Two belt drives in a robot arm are tensioned by sliding the motor. We need the plate the motor stands on, the same for both.

The motor sits on top, shaft down: 60 mm square flange 7 mm thick, Ø50 spigot 3 mm long, four Ø5.5 holes on a 70 mm circle at 45°. From the motor axis, x toward the driven pulley, the plate rests on two rails 10 mm wide at y ±53, with M4 threads at x ±20. It must slide 4 mm in all along x and then clamp.

Two M4 jack screws push on its front edge at y ±36, 4 mm above the rails, from a bar whose face is at x 33. Peak belt pull is 190 N. Renters' mechanics will retension it on site. 2,000 a year, two in each robot.

The plate is 62 x 124 mm, so that it covers the motor's flange, reaches across both rails and ends 2 mm short of the jack bar. Four slots, 8.5 x 4.5 mm, give the 4 mm of slide on M4 screws.

Thickness comes from two things. The jack screws push 4 mm above the rails and need a full edge to bear on. M5 x 12 screws through the 7 mm flange leave 5 mm of thread. In 6 mm steel both work; aluminium would have to be thicker for threads that are undone in the field.

Outline and slots are laser cut. The Ø50 pilot is bored afterwards, with a chamfer on the motor's side, and the M5 holes are tapped, since the pilot centres the shaft between the rails. Zinc plating follows.

The part in build123d (millimetres):

```python
"""Motor plate."""

import math
from build123d import *

CLEAR = {3: 3.4, 4: 4.5, 5: 5.5, 6: 6.6, 8: 9, 10: 11, 12: 14}
LEAD_IN = 0.5


def circle_of(count, diameter, first=0):
    """Places evenly spaced on a bolt circle."""
    turns = [math.radians(first + 360 * k / count) for k in range(count)]
    return [(diameter / 2 * math.cos(a), diameter / 2 * math.sin(a)) for a in turns]


def pairs(*places):
    """Each place and its mirror image across the first axis."""
    return [(u, side * v) for u, v in places for side in (-1, 1)]


MOTOR_60 = dict(frame=60, spigot=50, circle=70, flange=7, shaft=14, out=30, key=5, key_length=20)
SMALL_MOTOR_HOLES = circle_of(4, MOTOR_60["circle"], 45)
RAIL_Y = 53
SLIDE_T, SLIDE_LENGTH, SLIDE_HALF, SLIDE_TRAVEL, SLIDE_HOLES = 6, 62, 62, 4, pairs((-20, RAIL_Y), (20, RAIL_Y))
AXIS = [(0, 0)]
ON_FACE = (Align.CENTER, Align.CENTER, Align.MIN)


def boss(d, z0, z1, at=AXIS, on=Plane.XY, mode=Mode.ADD):
    with Locations(*[on.location * Pos(u, v, z0) for u, v in at]):
        Cylinder(d / 2, z1 - z0, align=ON_FACE, mode=mode)


def bore(d, z0, z1, at=AXIS, on=Plane.XY):
    boss(d, z0, z1, at, on, Mode.SUBTRACT)


def cone(d0, d1, z0, z1, at=AXIS, on=Plane.XY, mode=Mode.ADD):
    with Locations(*[on.location * Pos(u, v, z0) for u, v in at]):
        Cone(d0 / 2, d1 / 2, z1 - z0, align=ON_FACE, mode=mode)


def lead_in(d, z, way, at=AXIS, size=LEAD_IN):
    """The chamfer at the mouth of a bore that opens upward (1) or downward (-1)."""
    cone(*(d, d + 2 * size)[::way], *sorted((z, z - way * size)), at, mode=Mode.SUBTRACT)


def prism(sketch, z0, z1, at=AXIS, on=Plane.XY, taper=0, mode=Mode.ADD):
    faces = [on.location * Pos(u, v, z0) * face for u, v in at for face in sketch.faces()]
    extrude(faces, z1 - z0, dir=on.z_dir, taper=taper, mode=mode)


def pocket(sketch, z0, z1, at=AXIS, on=Plane.XY):
    prism(sketch, z0, z1, at, on, mode=Mode.SUBTRACT)


def outline(corners):
    """A sketch through corners u, v, with a radius where a third number is given."""
    points = [c[:2] for c in corners]
    clockwise = sum(a[0] * b[1] - b[0] * a[1] for a, b in zip(points, points[1:] + points[:1])) < 0
    with BuildSketch() as sketch:
        Polygon(*(points[::-1] if clockwise else points), align=None)
        for u, v, r in (c for c in corners if c[2:] and c[2]):
            fillet(sketch.vertices().sort_by_distance((u, v, 0))[0], r)
    return sketch.sketch


def panel(length, width, r=0):
    return outline([(a * length / 2, b * width / 2, r) for a, b in ((-1, -1), (1, -1), (1, 1), (-1, 1))])


def slot(length, width, angle=0):
    with BuildSketch() as sketch:
        SlotOverall(length, width, rotation=angle)
    return sketch.sketch


with BuildPart() as plate:
    prism(panel(SLIDE_LENGTH, 2 * SLIDE_HALF, 3), 0, SLIDE_T)
    bore(MOTOR_60["spigot"], 0, SLIDE_T)
    lead_in(MOTOR_60["spigot"], SLIDE_T, 1)
    bore(5, 0, SLIDE_T, SMALL_MOTOR_HOLES)
    pocket(slot(CLEAR[4] + SLIDE_TRAVEL, CLEAR[4]), 0, SLIDE_T, SLIDE_HOLES)

result = plate.part
```
